- Front end of a planetary gearbox: it carries the output shaft's bearings and mounts the gearbox on a machine. 10,000 a year.
- Datum: z = 0 on the ring-gear housing, +z toward the machine.
- Housing: 57 mm round, 46 mm bore, four M3 threads on radius 25.75 at 45°, and a 2.5 mm dowel standing out 2 mm on that radius at 25°.
- Machine plate seats at z = 7.5. It has a sharp-edged 38.1 mm bore for a pilot 1.6 high, and M5 screws on a 47.14 mm square.
- Two ball bearings, 26 mm outside and 8 wide, at z = -10.9 to -2.9 and 1.1 to 9.1. Their outer rings are stopped on the sides that face each other.
- A carrier turns behind z = -11.9.
- Loads: 200 N across the shaft at z = 22.5, 100 N inward, 25 N m about the axis.
- Bearings and housing bore must share one axis within hundredths. Frame: 57 mm square.

The bearings reach well behind the flange, so a hub has to hang back into the housing. Die-cast A380 gives hub, ribs and pockets in one shot; bearing seats, spigot and pilot are then turned.

The load puts 200 x 29.4 / 12 = 490 N on the front bearing. The 31 mm hub leaves 2.5 mm round the rings, and four 2 mm ribs tie it to the rim over a 3 mm web. A 4 mm shoulder stops both rings. The rear seat is 25.992 mm and grips; the front one is 26.008 mm, so that ring can slide up to the shoulder.

A 45.992 mm spigot, 3 long, centres the flange. The dowel hole is 2.55 mm, so the dowel clocks without pulling the spigot aside. M3 heads sink into 3.2 mm counterbores, below the machine plate. The 38.08 mm pilot is undercut by 0.2 at its root, so the plate's sharp edge seats flat.

The model, in build123d:

```python
"""Output flange. z = 0 on the barrel, which is the ring-gear housing; the hub reaches back into it."""

import math
from build123d import *

HOUSING_GRIP = 0.008
SNUG = 0.008  # play of the spigot in the housing, and of the front bearing in its seat
SLIP = 0.02  # play of the pilot in the machine plate
LEAD_IN, PIN_LEAD_IN = 0.4, 0.3  # chamfer on spigots and bores, and on pins and their holes
DRAFT_OUT, DRAFT_IN = 1, 3  # die castings, degrees
CAST_R = 0.8  # inside corners of die castings
M3_CLEAR = 3.4
FRAME = 57
BOLT_SQUARE = 47.14
PILOT_D, PILOT_H = 38.1, 1.6
INPUT_FLANGE_T, OUTPUT_FLANGE_T = 5.5, 7.5
FLANGE_CORNER, FLANGE_EDGE_R = 3, 1
OUTPUT_FLANGE_CHAMFER = 0.3
BARREL_L = 34
MOUNT_HOLE_D = 5.2  # the output face repeats the NEMA 23 pilot and holes
PILOT_UNDERCUT, PILOT_UNDERCUT_RAMP = 0.2, 30  # at the pilot's root, so that a sharp-edged plate seats
SHAFT_D = 10
OUTPUT_BEARING = (SHAFT_D, 26, 8)  # 6000-2RS C3; the rear outer ring is pressed, the front one slides
SHOULDER_D, SHOULDER_L = 22.5, 4
SPIGOT_D, SPIGOT_L = 46, 3
OUTPUT_HUB_D, OUTPUT_POCKET_D, OUTPUT_WEB, RIBS, RIB_W = 31, 42, 3, 4, 2
SCREW_CIRCLE_R, COUNTERBORE_D, COUNTERBORE_DEPTH = 25.75, 6, 3.2
DOWEL_D = 2.5
DOWEL_OUT = 2
DOWEL_ANGLE = 25
DOWEL_ROOM = 1
DOWEL_HOLE_D = DOWEL_D + 0.05  # in the flanges: the dowel only clocks them, and leaves the centring to the spigot
X_BARREL = INPUT_FLANGE_T
X_OUTPUT_FLANGE = X_BARREL + BARREL_L
X_OUTPUT_FACE = X_OUTPUT_FLANGE + OUTPUT_FLANGE_T
X_PILOT_FACE = X_OUTPUT_FACE + PILOT_H
BEARING_SPAN = 2 * OUTPUT_BEARING[2] + SHOULDER_L
X_HUB = X_PILOT_FACE - BEARING_SPAN
HUB_END = X_HUB - X_OUTPUT_FLANGE


def polar(r, angle):
    return r * math.cos(math.radians(angle)), r * math.sin(math.radians(angle))


def lean(angle, length):
    return length * math.tan(math.radians(angle))


def corners(width, height):
    return [(i * width / 2, j * height / 2) for i, j in ((1, 1), (-1, 1), (-1, -1), (1, -1))]


BOLTS = corners(BOLT_SQUARE, BOLT_SQUARE)
HOUSING_SCREWS = [polar(SCREW_CIRCLE_R, 45 + 90 * k) for k in range(4)]
OUTPUT_DOWEL = polar(SCREW_CIRCLE_R, DOWEL_ANGLE)


def facing_up(z):
    return Plane.XY.offset(z)


def half_section(*points):
    """A profile of (radius, z) points, to be revolved about z; a third number rounds that corner."""
    with BuildSketch(Plane.XZ) as section:
        Polygon(*[point[:2] for point in points], align=None)
        for r, z, corner in (point for point in points if len(point) == 3):
            fillet(section.vertices().sort_by_distance((r, z, 0))[0], corner)
    return section.sketch


def gearbox_flange_outline():
    with BuildSketch() as outline:
        Rectangle(FRAME, FRAME)
        chamfer(outline.vertices(), FLANGE_CORNER)
        fillet(outline.vertices(), FLANGE_EDGE_R)
    return outline.sketch


def pin_hole(d, depth):
    """A blind reamed hole with its lead-in, from z = 0 toward -z."""
    r, c = d / 2, PIN_LEAD_IN
    with BuildPart() as hole:
        revolve(half_section((0, 0), (r + c, 0), (r, -c), (r, -depth), (0, -depth)), Axis.Z)
    return hole.part


def output_pockets():
    """Cored between the bearing hub, the spigot and the ribs."""
    floor = OUTPUT_FLANGE_T - OUTPUT_WEB
    with BuildPart() as pockets:
        with BuildSketch(facing_up(-SPIGOT_L)) as plan:
            Circle(OUTPUT_POCKET_D / 2)
            Circle(OUTPUT_HUB_D / 2 + lean(DRAFT_IN, -SPIGOT_L - HUB_END), mode=Mode.SUBTRACT)
            with PolarLocations(OUTPUT_HUB_D / 2, RIBS, 45):
                Rectangle(OUTPUT_HUB_D, RIB_W, mode=Mode.SUBTRACT)
            fillet(plan.vertices().filter_by(lambda v: abs(abs(v.X) - abs(v.Y)) < 2 * RIB_W), 2 * CAST_R)
        extrude(amount=floor + SPIGOT_L, taper=DRAFT_IN)
        fillet(pockets.edges().group_by(Axis.Z)[-1], CAST_R)
    return pockets.part


spigot, pilot, hub = (SPIGOT_D - SNUG) / 2, (PILOT_D - SLIP) / 2, OUTPUT_HUB_D / 2
rear, front, shoulder, c = (OUTPUT_BEARING[1] - HOUSING_GRIP) / 2, (OUTPUT_BEARING[1] + SNUG) / 2, SHOULDER_D / 2, LEAD_IN
face, top, width, u = OUTPUT_FLANGE_T, OUTPUT_FLANGE_T + PILOT_H, OUTPUT_BEARING[2], PILOT_UNDERCUT
dowel_hole = pin_hole(DOWEL_HOLE_D, DOWEL_OUT + DOWEL_ROOM)
with BuildPart() as flange:
    extrude(gearbox_flange_outline(), OUTPUT_FLANGE_T, taper=DRAFT_OUT)
    chamfer([edge for side in flange.faces().filter_by(Plane.XY) for edge in side.edges()], OUTPUT_FLANGE_CHAMFER)
    revolve(half_section((0, HUB_END), (hub, HUB_END), (hub + lean(DRAFT_IN, -SPIGOT_L - HUB_END), -SPIGOT_L),
                         (spigot - c, -SPIGOT_L), (spigot, c - SPIGOT_L), (spigot, 0), (0, 0)), Axis.Z)
    revolve(half_section((0, face - 1), (pilot + 1, face - 1), (pilot + 1, face), (pilot - u, face, u), (pilot - u, face + 1.5 * u),
                         (pilot, face + 1.5 * u + lean(90 - PILOT_UNDERCUT_RAMP, u)), (pilot, top - u), (pilot - u, top), (0, top)), Axis.Z)
    add(output_pockets(), mode=Mode.SUBTRACT)
    revolve(half_section((0, HUB_END), (rear + c, HUB_END), (rear, HUB_END + c), (rear, HUB_END + width), (shoulder, HUB_END + width),
                         (shoulder, top - width), (front, top - width), (front, top - c), (front + c, top), (0, top)), Axis.Z, mode=Mode.SUBTRACT)
    with Locations(*BOLTS):
        Hole(MOUNT_HOLE_D / 2)
    with Locations(*[(x, y, OUTPUT_FLANGE_T) for x, y in HOUSING_SCREWS]):
        CounterBoreHole(M3_CLEAR / 2, COUNTERBORE_D / 2, COUNTERBORE_DEPTH)
    with Locations(Pos(*OUTPUT_DOWEL) * Rot(180, 0, 0)):
        add(dowel_hole, mode=Mode.SUBTRACT)

result = flange.part
```
